A propeller guard sits under a drone's arm. This clasp swings over the arm and locks the guard there, by thumb alone. In the cross-section, x runs from the beam's middle toward the hinge, and z up from its underside.

- Beam: 9 mm wide, 8.6 mm high.
- Hinge: a 1.2 mm pin at x 8.4, z 7.2, between two lugs 6 mm apart, which rise to z 8.5 and reach out to x 10.1. The clasp must open 180°.
- Catch: the guard's lower edge at x −6.05, z −1.5, 12 mm long. Its side wall rises from there to z 7.
- A foam pad of 4 x 10 x 1 mm goes between clasp and beam, squeezed by 0.3 mm, to take up rattle.
- A push on the guard pulls it down from the arm here with 5 N.
- It must click home even when parts are 0.2 mm out in height.
- The same clasp fits all four arms. That makes 400,000 a year.

The whole clasp is made of profiles run along the hinge pin, so it is moulded in that direction and the barb needs no slide in the tool. It is the same from both ends, so it fits every arm. ABS is springy enough for the snap.

The lid is 1.4 mm thick, with its underside at z 9.3, which squeezes the pad by 0.3 mm. A hook, also 1.4 mm thick, hangs down about 10.8 mm and catches 0.8 mm under the guard's edge. Snapping over strains it by 1.5 × 1.4 × 0.8 / 10.8² = 1.4% and takes roughly 11 N. A lip outside the hook gives the thumb a hold for lifting the lid, but it doesn't free the barb. The catch is square, so lifting only pulls it harder against the guard's edge. The hook's foot must first be pushed 0.8 mm outward, and the barb alone would offer a fingertip no more than a slope 1.1 mm high. The hook therefore runs on 3 mm further down below the barb, as a tab to push from under the guard. At the tab's middle, 13.8 mm below the lid, this takes roughly 11 × 2 × 10.8 / (3 × 13.8 − 10.8) = 8 N, and somewhat more with friction at the catch. Once the barb is clear, the same push starts the clasp open. On the rear arms, whose undersides are 8.8 mm above the ground, the tab ends 2.8 mm clear of it.

If only foam lay under the lid, nothing firm would end the thumb's push. Two hard rails beside the pad stop 0.2 mm above the beam. The clasp can thus be pressed about 1° past shut, which drops the barb a further 0.2 mm and lets it click in. The foam then draws the hook up tight.

The eye is 5.6 mm long and turns freely on a 1.4 mm hole.

The part in CadQuery (millimetres):

```python
"""Guard clasp. x across the beam toward its hinge, y up, z along the beam."""

import math
import cadquery as cq

BEAM_W = 9
BEAM_H = 8.6
GUARD_GAP = 0.15
GUARD_WALL = 1.3
GUARD_Z = -1.5
COLLAR_LONG = 12
LUG_T = 1.8
CLASP_PIN = (8.4, 7.2)
CLASP_PIN_D = 1.2
CLASP_PIN_LONG = 10
CLASP_T = 1.4
CLASP_EYE = 1.7
CLASP_BARB = 0.8
CLASP_TAB = 3  # the hook runs on this far below its barb, as a tab that is pushed outward to free it
CLASP_LAND, CLASP_ROOM = (3, 1.2), 0.2  # two hard rails back the pad: place and width; their room over the arm lets the barb be pressed past its edge
CLASP_PAD, CLASP_PAD_SQUEEZE = (4, 10, 1), 0.3  # foam between them that keeps the hook drawn up


def outline(corners, inset=0.0, z=0.0, least=0.25):
    """A wire at height z through counterclockwise corners (x, y, radius), drawn in by inset; round corners keep the least radius."""
    points, arcs = [cq.Vector(x, y) for x, y, _ in corners], []
    for before, at, after, (_, _, radius) in zip(points[-1:] + points, points, points[1:] + points[:1], corners):
        a, b = (at - before).normalized(), (after - at).normalized()
        turn = math.atan2(a.cross(b).z, a.dot(b))
        tip = at + cq.Vector(-a.y - b.y, a.x + b.x) * (inset / (1 + a.dot(b)))
        r = max(radius - math.copysign(1, turn) * inset, min(radius, least)) if radius else 0
        reach = r * math.tan(abs(turn) / 2)
        arcs.append((tip - a * reach, tip + (b - a).normalized() * (r / math.cos(turn / 2) - r) if r else None, tip + b * reach))
    last = arcs[0][0]
    wire = cq.Workplane("XY", origin=(0, 0, z)).moveTo(last.x, last.y)
    for start, middle, end in arcs:
        if (start - last).Length > 1e-5:
            wire = wire.lineTo(start.x, start.y)
        if middle is not None:
            wire = wire.threePointArc((middle.x, middle.y), (end.x, end.y))
        last = end
    return wire.close().val()


def lean(height, draft):
    return abs(height) * math.tan(math.radians(draft))


def prism(corners, z0, z1, draft):
    """A drafted extrusion: the outline holds at z0 and draws in toward z1."""
    return cq.Solid.makeLoft([outline(corners, 0, z0), outline(corners, lean(z1 - z0, draft), z1)], True)


HOOK_X = -(BEAM_W / 2 + GUARD_GAP + GUARD_WALL + 0.25)  # inner face of the clasp's hook
LID_Z = BEAM_H + CLASP_PAD[2] - CLASP_PAD_SQUEEZE  # underside of its lid

(px, py), lid, catch = CLASP_PIN, LID_Z, GUARD_Z - 0.01
hook = [(px - 1.9, lid, 0), (px - 1.9, lid + CLASP_T, 0.6), (HOOK_X - CLASP_T - 1.1, lid + CLASP_T, 0.8), (HOOK_X - CLASP_T - 1.1, lid - 0.1, 0.3), (HOOK_X - CLASP_T, lid - 0.1, 0.4),
        (HOOK_X - CLASP_T, catch - 1.5 - CLASP_TAB, 0.3), (HOOK_X - 0.4, catch - 1.5 - CLASP_TAB, 0.3), (HOOK_X - 0.4, catch - 1.5, 0.3),
        (HOOK_X + 0.15 + CLASP_BARB, catch - 0.4, 0), (HOOK_X + 0.15 + CLASP_BARB, catch, 0), (HOOK_X, catch, 0), (HOOK_X, lid, 0.6)]
eye = [(px + CLASP_EYE, py - CLASP_EYE, CLASP_EYE - 0.1), (px + CLASP_EYE, lid + CLASP_T - 0.1, 2), (px - 3, lid + CLASP_T - 0.1, 0), (px - 3, lid + 0.1, 0),
       (px - CLASP_EYE, lid + 0.1, 0.4), (px - CLASP_EYE, py - CLASP_EYE, CLASP_EYE - 0.1)]

part = cq.Workplane("XY")
for end in (1, -1):
    part = part.union(prism(hook, 0, end * COLLAR_LONG / 2, draft=0.55))
    part = part.union(prism(eye, 0, end * (CLASP_PIN_LONG / 2 - LUG_T - 0.4), draft=0.55))
    rail = cq.Workplane("XY").box(CLASP_LAND[1], CLASP_T, CLASP_PAD[1])
    part = part.union(rail.translate((end * CLASP_LAND[0], BEAM_H + CLASP_ROOM + CLASP_T / 2, 0)))

pin_hole = cq.Workplane("XY").center(px, py).circle((CLASP_PIN_D + 0.2) / 2).extrude(COLLAR_LONG, both=True)
result = part.cut(pin_hole)
```
